A handwheel drives a valve's gears through one cross pin, which has to break before a strong operator overloads them.

- Shaft: 13.92 mm across. Wheel hub: 14 mm bore, 34.8 mm outside at the pin. Both have a reamed 4 mm hole straight through.
- The pin must carry 11 N m, which matches the motor's own limit, and shear at about 14 N m, in either direction.
- After it breaks, the wheel must turn freely on the shaft.
- It must not work loose over hundreds of turns, nor stand out of the hub where a hand could catch it.
- Crews replace it on site from outside, with hammer and punch.
- The chamber is damp and can flood.
- Production: 400 a year.

A plain 4 mm pin would be far too strong, so this one has two necks of 2.3 mm. They lie 7 mm either side of the shaft's axis, exactly where shaft and hub meet. At 14 N m each carries 14,000 / 14 = 1,000 N, or 1,000 / 4.15 mm² = 241 MPa, about the shear strength of this brass. Without necks the same stress would need 42 N m.

Each neck is only 0.2 mm wide, at the floor of a groove with flanks of 45 degrees, and the break falls there. But with a straight pin in a straight hole, the wheel doesn't surely turn freely afterwards. The plain end is then loose and can drop out of the hub. When the holes next line up, the 3.96 mm middle piece can slide across and lock the wheel again, up to 12.3 mm² x 241 MPa x 7 mm, or about 21 N m. Nor does anything set such a pin's depth: with its head driven only flush, 0.4 mm short of its place, the necks miss the joint.

So the pin has a 5 mm head, with a square shoulder 12 mm from the shaft's axis. The handwheel's designer is asked to ream the hub's hole on that side to 5 mm, with a flat floor 12 mm from the axis. The head seats there, and the hammer's blows go into the hub, not through the necks, which they would crush.

The plain end stops 13.8 mm from the axis. On its side the handwheel's designer is asked to ream the hub's 4 mm hole only to 14 mm from the axis, with a 2.5 mm hole beyond for the punch. That step keeps the loose end in. The 0.2 mm left before it keeps the blows off the necks, and lets the middle piece slide by no more than that.

The grooves' flanks allow for this slide, because the joint is round. Beside a square neck 0.8 mm wide, the middle piece would slide to 6.8 mm, and its edge to √(6.8² + 1.98²) = 7.08 mm from the axis, which is in the hub. With the flanks its full width slides only to 6.27 mm, and its edge to 6.58 mm, well inside the shaft's 6.96 mm. Only the broken tip can still cross, by about 0.2 mm, and the edge of the hub's hole pushes it back by its slope.

The neck's diameter sets the torque: 0.05 mm more adds about 4 %. Free-cutting C360 turns cleanly to such a size and doesn't rust in its hole. The breaking torque is to be tested on each batch of bar.

The pin is 30.8 mm long, and its head ends 0.4 mm inside the hub. Its body slides in at 3.96 mm; only the head, 5 mm long and knurled to 5.05 mm, grips the hub. A knurl of 5.01 mm would be too little: a 5 mm hole reamed to H7 may measure 5.012 mm, and the pin would be loose in it. The head's first millimetre tapers, so that it enters the hole. A punch at the other end drives it out.

The part in FreeCAD (millimetres):

```python
"""Shear pin. Origin: on the shaft's axis. It is necked where it leaves the shaft, and only its knurled head grips the hub, on whose step it seats."""

import FreeCAD as App
import Part
from FreeCAD import Vector

HUB_BORE = 14
SHEAR_PIN, SHEAR_NECK, SHEAR_HEAD = (4, 30.8), (2.3, 0.2), (5.05, 5)  # across and long: the pin, its necks, its knurled head
SHEAR_SEAT = 12  # from the shaft's axis to the head's shoulder
SHAFT_PLAY = 0.04  # off the pin's diameter, so that its body slides in


def turned(points):
    """Revolves a half section of (along, radius) points."""
    corners = [Vector(radius, 0, along) for along, radius in points]
    profile = Part.Face(Part.makePolygon(corners + corners[:1]))
    return profile.revolve(Vector(0, 0, 0), Vector(0, 0, 1), 360)


def groove(inner, outer, start, end):
    """Its floor runs from start to end, between flanks of 45 degrees."""
    flank = (outer - inner) / 2
    return turned([(start, inner / 2), (end, inner / 2), (end + flank, outer / 2), (start - flank, outer / 2)])


top, r, head = SHEAR_SEAT + SHEAR_HEAD[1], (SHEAR_PIN[0] - SHAFT_PLAY) / 2, SHEAR_HEAD[0] / 2
foot = top - SHEAR_PIN[1]  # 0.2 short of the step in the hub's hole
pin = turned([(foot, 0), (foot, r - 0.4), (foot + 0.8, r), (SHEAR_SEAT, r), (SHEAR_SEAT, head - 0.1), (SHEAR_SEAT + 1, head), (top, head), (top, 0)])
for z in (HUB_BORE / 2, -HUB_BORE / 2):
    pin = pin.cut(groove(SHEAR_NECK[0], SHEAR_PIN[0], z - SHEAR_NECK[1] / 2, z + SHEAR_NECK[1] / 2))

result = pin
Part.show(result)
```
